A glass-filled nylon impeller has to sit on a motor shaft for life at 24,000 rpm. This part joins the two.

- Shaft: steel, 3.175 mm across, plain. It enters from the motor's side and ends 8.2 mm below the impeller's back face.
- Impeller: a bore of 5.47 mm through a boss 7.2 mm long, starting at that back face. The motor's fixed boss is only 0.7 mm above it, so nothing may stand out there.
- Torque: 0.008 N m running, 0.02 N m at most.
- Suction pulls the impeller away from the motor, towards the inlet, with about 1.5 N.
- The rotor is balanced afterwards, but should start out true.
- The air is damp and reaches 40 °C, and the motor's shaft gets warmer than that. 50,000 a year.

Nylon pressed straight on the shaft would creep when warm and lose its grip. A metal sleeve keeps the press fit between metals.

I turn it from hard-drawn phosphor bronze. Outside, bore and flange are cut in one chucking, motor end out, so they share one axis and the rotor starts out true. The bore is reamed to 3.165 mm, 0.01 under the shaft, and grips over nearly all of the 8.2 mm that the shaft offers.

A fit of 0.025 mm would be too tight for a wall of 1.2 mm. In brass it would pull the metal round the bore with about 590 MPa, and half-hard brass yields near 310. The sleeve would stay stretched to its limit for life, and in damp air a trace of ammonia, as from a cleaning fluid, can crack brass held like that. At 0.01 mm the pull in brass would still be about 235 MPa, enough for ammonia to crack it, so the bar is phosphor bronze, which ammonia hardly attacks in this way. There the pull is about 240 MPa. Together with the shaft's pressure of 120 MPa on the bore it counts as about 320, and this bronze yields near 400. Friction still holds over 1 N m against the 0.02 N m asked.

The outside is turned to 5.5 mm, and a knurl is rolled on it to 5.8 mm over its crests. That is done before the sleeve is bored, so that the rolls can't squeeze the bore. Set hot into the boss, the knurl melts its way in and carries the torque. It bites 0.165 mm a side into the boss's 5.47 mm bore. At 5.5 mm over the crests it would bite only 0.015 mm, less than a moulded bore varies, and the impeller could slip. The last 1 mm at the motor's end is left plain and leads the sleeve in.

A flange of 7.5 mm, 1 mm thick, lies under the boss on the inlet side. The impeller is pulled that way, so it rests on the flange instead of hanging on the knurl. At the motor's end the sleeve stops flush with the impeller's back, and a small chamfer in the bore leads the shaft in.

CAD program (build123d, mm):

```python
"""Impeller hub. Knurled, set hot into the impeller, and reamed for the motor's shaft; the flange takes the pull towards the inlet.
The impeller's back face is at z = 39.2, with the motor above it. The knurl's crests are drawn; the grooves that rolling sinks between them are left off."""

from build123d import *

DISC_Z = 38
DISC_T = 1.2
FAN_SHAFT = 3.175
FAN_BORE = FAN_SHAFT - 0.01
INSERT_D, INSERT_FLANGE, BOSS_FOOT = 5.5, 7.5, 32  # the impeller's hub, of hard-drawn phosphor bronze
KNURL_D, RIDGES = 5.8, 30  # over the crests, rolled on the blank of INSERT_D


def lathe(*points, mode=Mode.ADD):
    """Revolves a profile of (radius, z) about Z."""
    with BuildSketch(Plane.XZ) as profile:
        with BuildLine():
            Polyline(*points, close=True)
        make_face()
    revolve(profile.sketch, Axis.Z, mode=mode)


def insert_profile():
    """Radius and height, from the motor's end down."""
    top, r = DISC_Z + DISC_T, INSERT_D / 2
    return [(r - 0.3, top), (r, top - 0.3), (r, BOSS_FOOT), (INSERT_FLANGE / 2, BOSS_FOOT), (INSERT_FLANGE / 2, BOSS_FOOT - 1)]


top, bore = DISC_Z + DISC_T, FAN_BORE / 2
with BuildPart() as hub:
    lathe(*insert_profile(), (bore, BOSS_FOOT - 1), (bore, top - 0.3), (bore + 0.3, top))
    # The knurl, which stops 1 mm short of the motor's end
    with BuildSketch(Plane.XY.offset(BOSS_FOOT)):
        with PolarLocations(0, RIDGES):
            Polygon((KNURL_D / 2 - 0.25, -0.25), (KNURL_D / 2, 0), (KNURL_D / 2 - 0.25, 0.25), align=None)
    extrude(amount=top - 1 - BOSS_FOOT)

result = hub.part
```
